- Spans a bogie's two side arms and carries a steered wheel module below. Origin: steering axis, at the plate's underside; x points to the vehicle's end.
- Arms: steel, inner faces at y ±245, joining it from x −80 to 190.
- Slewing ring below: inner ring Ø174 outside, Ø120 inside, eight M8 threads on Ø146. Motor cables rise through it.
- Encoder at x 138: body Ø58 × 28, pilot Ø36 × 10, three M4 on Ø48. Its shaft must reach 20 mm below the underside.
- Two hanging stop posts, Ø25 with M12 threads, at (90, ±107).
- Cable clips on top, M5, at (165, ±146).
- Covers lie 57 mm above the underside.
- 6.7 kN upward at the axis. The wheels also push with up to 3.4 kN in any direction, at the floor, 202 mm below the underside.
- 200 a year.

A slewing ring wants a flat seat, and welding warps plates. I mill this one flat first, from S355, and weld it between the arms afterwards. The seams lie about 158 mm from the ring's seat. That keeps the warp there small, but milling beforehand can't remove it: the seat is measured again on the welded bogie, and skimmed if it exceeds the ring maker's flatness limit.

**Thickness, 20 mm.** Taken as a beam over 490 mm, 6.7 kN gives 820 Nm. A sideways push adds half of 3.4 kN × 0.212 m, or 360 Nm. Across the axis about 180 mm of plate remains beside cable hole and encoder pocket, 18 mm thick at the ring: 121 MPa.

**Underside.** A recess of Ø174.2, 2 mm deep, centres the ring. An 80 mm hole passes the cables.

**Encoder.** A pocket 10 mm deep lowers it until its shaft reaches 20 mm below the plate. The remaining 10 mm holds its pilot.

**Top.** Screws for ring and stop posts are countersunk, so the cables' loop can lie on a smooth surface. The clip threads are blind.

Four 6.6 mm holes clamp the plate on the mill. The inner corners have a 50 mm radius.

CAD program (build123d, mm):

```python
"""Module plate. Milled flat, and then welded between the arms; the seams lie far from the slewing ring's seat."""

from math import asin, cos, degrees, radians, sin
from build123d import *

HEAVY_T = 12
MODULE_X = 600
STEER = 120
GEAR_MODULE = 2
RING_TEETH, ENCODER_TEETH = 120, 18
ENCODER_X = GEAR_MODULE * (RING_TEETH + ENCODER_TEETH) / 2
END_PLAY = 0.2
SWIVEL_Z = 155
RING_Z = SWIVEL_Z + HEAVY_T
RING_H = 30
RING_RACE = 174
RING_STEP = 7
RING_SEAT = 2
POST_R = 140
POST_D = 25
POST_ANGLE = STEER + 2 * degrees(asin(POST_D / 2 / POST_R))
ENCODER_D = 58
ENCODER_PILOT = 36
ENCODER_PILOT_H = 10
MODULE_Z, MODULE_T, MODULE_FROM, MODULE_TO, MODULE_WAY = RING_Z + RING_H + RING_STEP - RING_SEAT, 20, -130, 190, 80
ENCODER_Z = MODULE_Z + ENCODER_PILOT_H
ARM_IN = 245
ARM_FROM = 520
CLIP_REACH = 18
CLIP_THREAD = 12
MOTOR_CLIP_X = 165
MOTOR_LANE_Y = 128


def grid(a, b):
    return [(x * a / 2, y * b / 2) for x in (-1, 1) for y in (-1, 1)]


def ring(d, count, start=0):
    return [(d / 2 * cos(radians(start + 360 * k / count)), d / 2 * sin(radians(start + 360 * k / count))) for k in range(count)]


CLEAR = {3: 3.4, 4: 4.5, 5: 5.5, 6: 6.6, 8: 9, 10: 11, 12: 13.5, 16: 17}
PITCH = {3: 0.5, 4: 0.7, 5: 0.8, 6: 1, 8: 1.25, 10: 1.5, 12: 1.75, 16: 2}
SINK = 2.24  # ISO 10642 head over thread
FIXED_POSTS = [ring(2 * POST_R, 1, 180 + side * POST_ANGLE)[0] for side in (-1, 1)]
INNER_RING_SCREWS = ring(146, 8, 22.5)
ENCODER_SCREWS = ring(48, 3, 60)
CLAMP_HOLES = grid(200, 320)
MOTOR_CLIP_SCREWS = [(MOTOR_CLIP_X, side * (MOTOR_LANE_Y + CLIP_REACH)) for side in (-1, 1)]
FOOT = (Align.CENTER, Align.CENTER, Align.MIN)


def rod(d, z0, z1, mode=Mode.ADD):
    with Locations((0, 0, z0)):
        Cylinder(d / 2, z1 - z0, align=FOOT, mode=mode)


def bore(d, z0, z1):
    rod(d, z0, z1, Mode.SUBTRACT)


def turn(*profile, mode=Mode.ADD):
    """Revolves a profile of (diameter, z) about Z."""
    with BuildPart() as tool:
        with BuildSketch(Plane.XZ):
            Polygon(*[(d / 2, z) for d, z in profile], align=None)
        revolve(axis=Axis.Z)
    add(tool.part, mode=mode)


def pilot_depth(size, depth):
    return depth + 3 * PITCH[size]


def tapped(size, mouth, floor):
    """A blind thread with its pilot hole and the drill's point."""
    way, core = (1 if floor > mouth else -1), size - PITCH[size]
    end = mouth + way * pilot_depth(size, abs(floor - mouth))
    turn((0, mouth), (size, mouth), (size, floor), (core, floor), (core, end), (0, end + way * 0.3 * core), mode=Mode.SUBTRACT)


def countersunk(size, mouth, floor):
    way = 1 if floor > mouth else -1
    turn((0, mouth), (SINK * size, mouth), (CLEAR[size], mouth + way * (SINK * size - CLEAR[size]) / 2), (CLEAR[size], floor), (0, floor), mode=Mode.SUBTRACT)


def circles(d, points):
    with Locations(*points):
        Circle(d / 2, mode=Mode.SUBTRACT)


with BuildPart() as part:
    with BuildSketch() as outline:
        with Locations((MODULE_FROM, 0)):
            Rectangle(MODULE_TO - MODULE_FROM, 2 * ARM_IN, align=(Align.MIN, Align.CENTER))
        fillet(outline.vertices().group_by(Axis.X)[0], ARM_FROM - MODULE_X - MODULE_FROM)
        circles(MODULE_WAY, [(0, 0)])
        circles(ENCODER_PILOT + 0.4, [(ENCODER_X, 0)])
        circles(CLEAR[6], CLAMP_HOLES)
    extrude(amount=MODULE_T)
    bore(RING_RACE + END_PLAY, 0, RING_SEAT)
    with Locations((ENCODER_X, 0)):
        bore(ENCODER_D + 2, ENCODER_Z - MODULE_Z, MODULE_T)
        with Locations(*ENCODER_SCREWS):
            countersunk(4, 0, MODULE_T)
    for size, points in ((8, INNER_RING_SCREWS), (12, FIXED_POSTS)):
        with Locations(*points):
            countersunk(size, MODULE_T, 0)
    with Locations(*MOTOR_CLIP_SCREWS):
        tapped(5, MODULE_T, MODULE_T - CLIP_THREAD)

result = part.part
```
